Between the floor plate of a mobile robot and the two plates that carry its castors we need a spacer. Taking the floor plate's top face as zero, the upper plate's underside lies at 65 mm. The floor plate is 5 mm thick and the upper one 8 mm, and both have a 9 mm hole on the spacer's axis. The fitter must be able to make it fast to the floor plate before the upper plate goes on, using hand tools. When the robot rolls over a ramp's crest, one spacer may take 650 N in compression. It works indoors in dusty air. Eight go into each robot, which makes 480 a year.

The load is small, so handling decides the shape. Hexagon bar, 19 mm across flats, gives a spanner its grip without any milling. Free-cutting steel suits the sawing, facing and tapping, and zinc keeps rust off.

Because the spacer must be tight before the second plate arrives, one long through-bolt won't do. Each end has its own M8 thread, 24 mm deep. With tap run-out and drill point each hole goes in just under 30 mm, so about 5 mm of solid bar is left in the middle.

The ends are chamfered to an 18 mm face. Around a 9 mm hole that leaves about 190 mm2 to bear on the plate. Over the thread the section is about 260 mm2, so 650 N gives 2.5 MPa. Both ends are alike, and it can't be fitted upside down.

CAD program (FreeCAD, mm):

```python
"""Pillar."""

import math

import FreeCAD as App
import Part
from FreeCAD import Vector

PITCH = {3: 0.5, 4: 0.7, 5: 0.8, 6: 1, 8: 1.25, 10: 1.5}  # metric coarse
LEAD_IN = 0.5
FLOOR_Z, FLOOR_T = 30, 5
FLOOR_TOP = FLOOR_Z + FLOOR_T
CASTOR_H = 100
POST_FLATS = 19
POST_THREAD = 24


def sin(angle):
    return math.sin(math.radians(angle))


def cos(angle):
    return math.cos(math.radians(angle))


def tan(angle):
    return math.tan(math.radians(angle))


def turned(profile):
    """A half section (radius, z), run anticlockwise, revolved about z."""
    points = [Vector(r, 0, z) for r, z in profile]
    section = Part.Face(Part.makePolygon(points + points[:1]))
    return section.revolve(Vector(0, 0, 0), Vector(0, 0, 1), 360)


def tapped(d, depth):
    """A blind thread down from the origin: its depth, then three pitches of tap drill and the drill's point."""
    core, floor = (d - PITCH[d]) / 2, depth + 3 * PITCH[d]
    return turned([(0, -floor - core * tan(31)), (core, -floor), (core, -depth), (d / 2, -depth), (d / 2, 0), (0, 0)])


def hexagon_section(flats, length):
    """The half section of a hexagon bar over its corners, chamfered at 30 degrees."""
    face, corner = flats / 2 - LEAD_IN, flats / 2 / cos(30) + 0.1
    fall = (corner - face) * tan(30)
    return [(face, 0), (corner, fall), (corner, length - fall), (face, length)]


def post_blank(length):
    return turned([(0, 0)] + hexagon_section(POST_FLATS, length) + [(0, length)])


def hexagon_bar(flats, blank, length):
    """What is turned from hexagon bar, with M8 in both ends."""
    radius = flats / 2 / cos(30)
    corners = [Vector(radius * cos(a), radius * sin(a), -1) for a in range(0, 360, 60)]
    bar = Part.Face(Part.makePolygon(corners + corners[:1])).extrude(Vector(0, 0, length + 2))
    thread = tapped(8, POST_THREAD)
    top = thread.translated(Vector(0, 0, length))
    bottom = thread.rotated(Vector(0, 0, 0), Vector(1, 0, 0), 180)
    return bar.common(blank).cut(top).cut(bottom)


length = CASTOR_H - FLOOR_TOP

result = hexagon_bar(POST_FLATS, post_blank(length), length)
Part.show(result)
```
